Two acrylic glove-box chambers stand 228 mm apart, and this part closes the gap's front from 33 mm up, and the fore part of its top, flush with their outline: leaning back 6 degrees, 24 mm outside corner radius, top 515 mm above their underside. Measured up the front from that underside and across from the middle, it carries a hinge rail screwed at (±97, 47), an M8 sensor at (64, 308), a 30 mm door magnet of 200 N at (0, 305), and a touch screen with a body of 150 x 74 mm centred at (0, 441) and M4 studs at ±85 and ±40 mm from there. Behind it, along an airlock floor 87 mm up, a 192 mm wide tray with dishes 179 mm high and a back 192 mm high slides out past a 5 mm wide gasket; a chassis is screwed on top at ±100 mm, 225 mm behind the front's foot, with cables between. Fifty a year.

Front and top are one 12 mm acrylic sheet, cut flat by laser and bent hot along a single straight line. That needs no mould, and no cemented joint at the visible corner. The inside radius is 12 mm, one thickness, which gives the 24 mm outside.

The hatch is 198 x 196 mm. The tray passes with 3 mm a side and, as the opening leans, only about 1 mm above its back, and the sill lies just below the airlock's floor, so nothing catches. A strip of 15 mm remains on each side; the gasket, starting 1 mm from the opening, takes 6 mm of it. The magnet's 30.3 mm hole sits just above the gasket, so it doesn't break the sealing face.

The screen's opening is 152 x 76 mm, 1 mm larger than its body on each side. Its upper stud holes are about 15 mm from the start of the bend, where heat could shift them, so I drill the small holes after bending.

The top ends 270 mm behind the front's foot, 45 mm past the chassis screws, and has a 40 mm hole for the cables.

The part in build123d (millimetres):

```python
"""Console. z = 0 lies 5 mm below the chambers' underside; y runs back from the front's foot."""

from math import cos, radians, sin, tan
from build123d import *

SIDES = -1, 1
DEPTH = 620
HEIGHT = 600
FOOT, ROOF, LEAN = 5, 520, 6
SHELL, WALL, NOSE = 12, 10, 24  # thicknesses; outer radius of the hot bends
ROOM, MIDDLE = 800, 524  # a chamber's inside width and centre
BAY = MIDDLE - ROOM / 2 - WALL
BOTTOM = FOOT + SHELL
M4 = 4
M4_FREE = 4.5
M8 = 8
CONSOLE_V, CONSOLE_BACK, CABLE_HOLE = 33, 270, (0, 225)
HATCH = (198, 196)
HATCH_V = 185
RAIL_SCREWS = [(s * 97, 47) for s in SIDES]
HANDLE_V = 308
HANDLE_SPAN = 128
LOCK_V = 305
LOCK_D = 30
SENSOR_AT = (HANDLE_SPAN / 2, HANDLE_V)
SCREEN_V = 441
SCREEN_CUT = (152, 76)
SCREEN_STUDS = [(s * 85, SCREEN_V + t * 40) for s in SIDES for t in SIDES]
BAY_BACK = 580
CHASSIS_SCREWS = [(s * 100, y) for y in (CABLE_HOLE[1], BAY_BACK) for s in SIDES]
OUT = 0, -cos(radians(LEAN)), sin(radians(LEAN))
FRONT = Plane((0, 0, FOOT), (1, 0, 0), OUT)


def front(u, v, w=0):
    return FRONT.location * Pos(u, v, w)


def front_y(z, inset=0):
    return (z - FOOT) * tan(radians(LEAN)) + inset / cos(radians(LEAN))


def holes(places, d, depth=None):
    with Locations(*places):
        Hole(d / 2, depth)


def section(inset=0):
    """A chamber seen from its end."""
    low, high = FOOT + inset, ROOF - inset
    with BuildSketch() as outline:
        Polygon((front_y(low, inset), low), (DEPTH, low), (DEPTH, high), (front_y(high, inset), high), align=None)
        fillet(outline.vertices().sort_by(Axis.X)[:2], NOSE - inset)
    return outline.sketch


with BuildPart() as console:
    with BuildSketch(Plane.YZ):
        add(section())
        add(section(SHELL), mode=Mode.SUBTRACT)
        Rectangle(CONSOLE_BACK, HEIGHT, align=Align.MIN, mode=Mode.INTERSECT)
        with Locations(Location((0, FOOT), -LEAN)):
            Rectangle(4 * NOSE, 2 * CONSOLE_V, mode=Mode.SUBTRACT)
        Rectangle(DEPTH, BOTTOM + 1, align=Align.MIN, mode=Mode.SUBTRACT)
    extrude(amount=BAY, both=True)
    with BuildSketch(FRONT):
        for v, size in (HATCH_V, HATCH), (SCREEN_V, SCREEN_CUT):
            with Locations((0, v)):
                RectangleRounded(*size, 8)
    extrude(amount=-SHELL, mode=Mode.SUBTRACT)
    holes([front(*p) for p in RAIL_SCREWS], M4, SHELL)
    holes([front(*p) for p in SCREEN_STUDS], M4_FREE, SHELL)
    holes([front(0, LOCK_V)], LOCK_D + 0.3, SHELL)
    holes([front(*SENSOR_AT)], M8, SHELL)
    holes([(*CABLE_HOLE, ROOF)], 40, SHELL)
    holes([(x, y, ROOF) for x, y in CHASSIS_SCREWS[:2]], M4, SHELL)

result = console.part
```
